A 14 kg battery drawer slides forward into a robot, out of sight of the person pushing it, and its front edge must be stopped and kept from lifting, even if the robot falls over. That edge is a flat metal nose, 2 mm thick and 120 mm wide, that slides on top of a wooden ledge. The ledge is 25 mm deep from front to back, and the nose must stop 14.5 mm behind its front edge. A wall stands 0.5 mm ahead of the ledge. Ten a year, indoors.

The part is a block 120 mm wide, as wide as the nose, with a lip that reaches 8 mm back over it. The block's rear face is the stop. Under the lip there are 2.5 mm for the 2 mm nose, and the mouth flares by 3 mm, so a nose that arrives slightly high is led down.

If the robot lies over, the drawer's 137 N may hang on the lip. At its root the lip is 6.5 mm thick, and 137 N x 8 mm gives 1.3 MPa, little for PETG. Ten a year don't pay for a mould, so it is printed, upside down on its flat top: the lip then needs no support, and the layers run along it instead of across its root. Two 4 mm holes, 90 mm apart, take screws into the ledge through the full 9 mm of the block.

CAD program (build123d, mm):

```python
"""Drawer keeper, the way up it is mounted. z = 0 is the ledge's top; y runs backward from the middle of the robot, so the ledge's front edge is at y = -215.5."""

from build123d import *

SIDES = (-1, 1)  # left, right
CLEAR = {3: 3.4, 3.5: 4, 4: 4.5, 5: 5.5, 6: 6.6, 8: 9, 10: 10.5}
BOX_D = 450
WALL_T = 9
IN_Y = BOX_D / 2 - WALL_T
BATTERY_Y = 50
SHEET_T = 2
TRAY_NOSE = -251
TRAY_NOSE_W = 120
RUNNER_END = IN_Y - 0.5
KEEPER_H, KEEPER_REACH, KEEPER_PLAY, KEEPER_MOUTH = 9, 8, 0.5, 3  # the drawer's nose stops under the keeper
KEEPER_SCREWS = [(s * 45, 7 - RUNNER_END) for s in SIDES]


def holes(d, at, z, depth=None, up=True):
    """Holes drilled into the face at z, which looks up or down."""
    with Locations(*[Location((x, y, z), (0 if up else 180, 0, 0)) for x, y in at]):
        Hole(d / 2, depth)


stop, gap = BATTERY_Y + TRAY_NOSE, SHEET_T + KEEPER_PLAY
tip = stop + KEEPER_REACH
with BuildPart() as keeper:
    with BuildSketch(Plane.YZ):
        Polygon((-RUNNER_END, 0), (stop, 0), (stop, gap), (tip - KEEPER_MOUTH, gap), (tip, gap + KEEPER_MOUTH), (tip, KEEPER_H), (-RUNNER_END, KEEPER_H), align=None)
    extrude(amount=TRAY_NOSE_W / 2, both=True)
    holes(CLEAR[3.5], KEEPER_SCREWS, KEEPER_H)

result = keeper.part
```
